- Backs up the joint between a 4 mm plastic pelvic shell and the metal block outside it that carries one leg of an exoskeleton.
- Datum: centre of the block's face, which is 56 mm wide and 70 high.
- Four M5 screws come through at 21 mm to each side and 26 mm above and below, in steel sleeves as long as the shell is thick.
- 4 mm rivets, with heads 7 mm across, may tie the plate to the shell, but must miss the block.
- The shell is flat over a width of 84 mm here.
- The leg's load acts in the plane of the joint: up to 513 N fore and aft, and 186 N m about the datum.
- It lies against the wearer's clothing, so it must be thin and free of sharp corners.
- Two a year.

Thin and strong in its own plane points to sheet: stainless 304, 2 mm, laser cut and tumbled so that no edge catches clothing.

The four screws stand 33.4 mm from the centre. The torque puts 186 / (4 x 0.0334) = 1,390 N on each, and with its share of the 513 N the worst placed carries about 1,500 N. Even if the plate took all of it, that is 150 MPa on the edge of a hole in 2 mm sheet, under the yield of about 210.

The plate is 82 mm wide, wider than the block, to make room for six rivets at 34.5 mm from the middle. Their heads then clear the block's edge by 3 mm. They share the torque with the sleeves, so the soft shell is loaded at ten holes and not at four. The height of 70 mm matches the block, and the corners have a radius of 5 mm.

The part in FreeCAD (millimetres):

```python
"""Pelvic plate.

The origin lies 44 mm below the centre of the block's face, on the plate's side towards the wearer; y points up and z to the block.
"""

import FreeCAD as App
import Part
from FreeCAD import Vector

CLEAR = {3: 3.4, 4: 4.5, 5: 5.5, 6: 6.6}
BLOCK_H = 70
BLOCK_Y = 44
BLOCK_HOLES = (42, 52)
PELVIC_PLATE_W, PELVIC_PLATE_T, PLATE_RIVETS = 82, 2, (69, 26)
RIVET_HOLE = 4.2


def grid_of(across, along, y=0):
    return [(i * across / 2, y + j * along / 2) for j in (-1, 1) for i in (-1, 1)]


def discs(centres, d, height):
    return [Part.makeCylinder(d / 2, height, Vector(x, y, 0)) for x, y in centres]


def panel(x, y, height, radius):
    """A rectangle between two x and two y."""
    box = Part.makeBox(x[1] - x[0], y[1] - y[0], height, Vector(x[0], y[0], 0))
    corners = [
        e
        for e in box.Edges
        if e.BoundBox.ZLength > height / 2
    ]
    return box.makeFillet(radius, corners)


def about(width):
    return (-width / 2, width / 2)


BLOCK_SCREW_HOLES = grid_of(*BLOCK_HOLES, BLOCK_Y)
PLATE_RIVET_HOLES = [(s * PLATE_RIVETS[0] / 2, BLOCK_Y + k * PLATE_RIVETS[1]) for s in (-1, 1) for k in (-1, 0, 1)]

plate = panel(about(PELVIC_PLATE_W), (BLOCK_Y - BLOCK_H / 2, BLOCK_Y + BLOCK_H / 2), PELVIC_PLATE_T, 5)
plate = plate.cut(discs(BLOCK_SCREW_HOLES, CLEAR[5], PELVIC_PLATE_T))
plate = plate.cut(discs(PLATE_RIVET_HOLES, RIVET_HOLE, PELVIC_PLATE_T))

result = plate
Part.show(result)
```
